- Holds the sheet-metal lid over a drone's equipment bay, at four places.
- Datum: the aircraft's centre, at the top of the frame ring.
- The ring offers a flat flange, 2 mm thick, from 570 to 592 mm out. Two 4 mm rivets, 24 mm apart, sit 583 mm out.
- The lid's upright wall has its inner face 629 mm out. An M5 screw goes through it from outside, 19 mm above the datum, where no one can hold a nut.
- The lid comes down from above and must find its place without being steered. Horns at the frame's corners catch it first: they bring its wall to within 6 mm of its place before it meets the bracket, and in the end to within about 1 mm along the wall.
- Lid mass about 6.5 kg; 3 g in a landing, or 48 N per place.
- Removed for every battery exchange. Outdoors, under cover.
- Make 40 a year.

The ring's flange ends 37 mm short of the lid's wall, so the bracket is a foot that reaches out and a post that turns up. Both come from one strip of 2 mm 5052, 44 mm wide, laser-cut and folded. Past the flange, 48 N bends the foot to about 48 x 36 / 29.3 = 59 MPa, against 160 MPa at yield.

The post's face stands 628.7 mm out, 0.3 mm inside the lid, so the screw closes the gap by springing the lid's thin wall in by 0.3 mm, too little to leave a lasting bend. A 6.4 mm hole takes a pressed-in M5 clinch nut, which needs no holding and survives frequent use.

Above the 30 mm post, the last 12 mm slopes inward by 30 degrees. The lid's edge lands on this slope and slides into place. The slope's corners are rounded.

The part in CadQuery (millimetres):

```python
"""Lid bracket: x counts outward from the aircraft's centre and z from the ground, so the brief's datum is at z = 1047; y counts from the bracket's own middle, which sits 280 to either side on the aircraft."""

from math import cos, radians, sin, tan
import cadquery as cq

TOP_Z = 1046
BULK_X = 570
RING_TOP = TOP_Z + 1
LID_A = 630
LID_T = 1
LID_SCREW_Z = 1066
BRACKET_W, BRACKET_T, BRACKET_H, BRACKET_RIVET_X, BRACKET_PITCH = 44, 2, 30, 583, 24
BRACKET_PLAY, BRACKET_LEAD, BRACKET_SLOPE = 0.3, 12, 30
CLINCH_HOLE = {3: 4.2, 5: 6.4}
RIVET_HOLE = 4.1
SIDES = (1, -1)


def setback(angle, radius, t):
    """From the outer corner of a fold to the start of its radius."""
    return (radius + t) * tan(radians(abs(angle)) / 2)


BRACKET_X = LID_A - LID_T - BRACKET_PLAY

t = BRACKET_T  # its top slopes inward, to lead the lid down
back = setback(90, t, t)
bend_x, bend_top = BRACKET_X - back, RING_TOP + BRACKET_H
slope = radians(BRACKET_SLOPE)

bracket = (
    cq.Workplane("XZ")
    .moveTo(BULK_X + 3, RING_TOP)
    .lineTo(bend_x, RING_TOP)
    .tangentArcPoint((BRACKET_X, RING_TOP + back), relative=False)
    .lineTo(BRACKET_X, bend_top)
    .tangentArcPoint((bend_x + 2 * t * cos(slope), bend_top + 2 * t * sin(slope)), relative=False)
    .polarLine(BRACKET_LEAD, 90 + BRACKET_SLOPE)
    .polarLine(t, 180 + BRACKET_SLOPE)
    .polarLine(BRACKET_LEAD, 270 + BRACKET_SLOPE)
    .tangentArcPoint((BRACKET_X - t, bend_top), relative=False)
    .lineTo(BRACKET_X - t, RING_TOP + back)
    .tangentArcPoint((bend_x, RING_TOP + t), relative=False)
    .lineTo(BULK_X + 3, RING_TOP + t)
    .close()
    .extrude(BRACKET_W / 2, both=True)
    .faces(">Z")
    .edges("not |Y")
    .fillet(5)
)

rivet_holes = (
    cq.Workplane("XY", origin=(0, 0, RING_TOP))
    .pushPoints([(BRACKET_RIVET_X, k * BRACKET_PITCH / 2) for k in SIDES])
    .circle(RIVET_HOLE / 2)
    .extrude(t)
)
clinch_hole = (
    cq.Workplane("YZ", origin=(BRACKET_X - t, 0, LID_SCREW_Z))
    .circle(CLINCH_HOLE[5] / 2)
    .extrude(t)
)

result = bracket.cut(rivet_holes).cut(clinch_hole)
```
